- Three of these trim the balance of a grinding wheel after it is mounted. Together, with their screws, they must make up any unbalance from 0 to about 3200 g mm, in any direction.
- Datum: the wheel's axis and the floor of a ring groove in the wheel's flange. The groove runs from 59 to 77 mm radius and is 2 mm deep.
- In its floor are twelve M6 holes, 30° apart, at 68 mm radius. One button-head screw holds each weight; its head is 3.3 mm high.
- The hood's lid is 9.5 mm from the groove's floor.
- The operator shifts the weights by hand with the lid off, then tightens them.
- 1640 rev/min, in coolant and grit.
- 180 a year.

Each weight is a flat arc that slides round the groove, because unbalance can lie in any direction while the holes are 30° apart.

- **Slot:** 6.6 mm wide and 30° long between its end centres, so it reaches from one hole to the next. The weight can stand at any angle.
- **Size:** 50° long and 3 mm thick, about 18 g at 66 mm radius, or 1210 g mm. Set 120° apart, the three cancel. Side by side they give 1210 x (1 + 2 cos 50°) = 2770 g mm, and their screws bring that to about 3200.
- **Outer edge:** 77 mm radius, so it bears on the groove's wall. That wall takes the 0.018 x 0.066 x 172² = 35 N of centrifugal force, and the screw only clamps.
- **Height:** weight and screw head stay 3 mm clear of the lid.
- **Making:** laser-cut from 3 mm mild steel, with no further machining, and zinc-plated against coolant.

CAD program (CadQuery, mm):

```python
"""Balance weight. Its slot reaches from one hole to the next; the three together make up 0 to 3200 g mm"""

from math import cos, radians, sin
import cadquery as cq

BALANCE_GROOVE = (59, 77)
BALANCE_T = 3


def polar(r, angle):
    return r * cos(radians(angle)), r * sin(radians(angle))


def mid(span):
    return (span[0] + span[1]) / 2


CLEAR = {4: 4.5, 5: 5.5, 6: 6.6, 8: 9, 10: 11, 12: 13.5, 16: 17.5}


def sector(r, z, angles):
    """A part of a ring about z."""
    start, end = angles
    return (
        cq.Workplane("XY", origin=(0, 0, z[0]))
        .moveTo(*polar(r[0], start))
        .lineTo(*polar(r[1], start))
        .threePointArc(polar(r[1], mid(angles)), polar(r[1], end))
        .lineTo(*polar(r[0], end))
        .threePointArc(polar(r[0], mid(angles)), polar(r[0], start))
        .close()
        .extrude(z[1] - z[0])
    )


piece = sector((BALANCE_GROOVE[0] + 0.4, BALANCE_GROOVE[1]), (-BALANCE_T, 0), (-25, 25))

inner = mid(BALANCE_GROOVE) - CLEAR[6] / 2
outer = mid(BALANCE_GROOVE) + CLEAR[6] / 2
slot = (
    cq.Workplane("XY")
    .moveTo(*polar(outer, -15))
    .threePointArc(polar(outer, 0), polar(outer, 15))
    .tangentArcPoint(polar(inner, 15), relative=False)
    .threePointArc(polar(inner, 0), polar(inner, -15))
    .tangentArcPoint(polar(outer, -15), relative=False)
    .close()
    .extrude(-BALANCE_T)
)

result = piece.cut(slot)
```
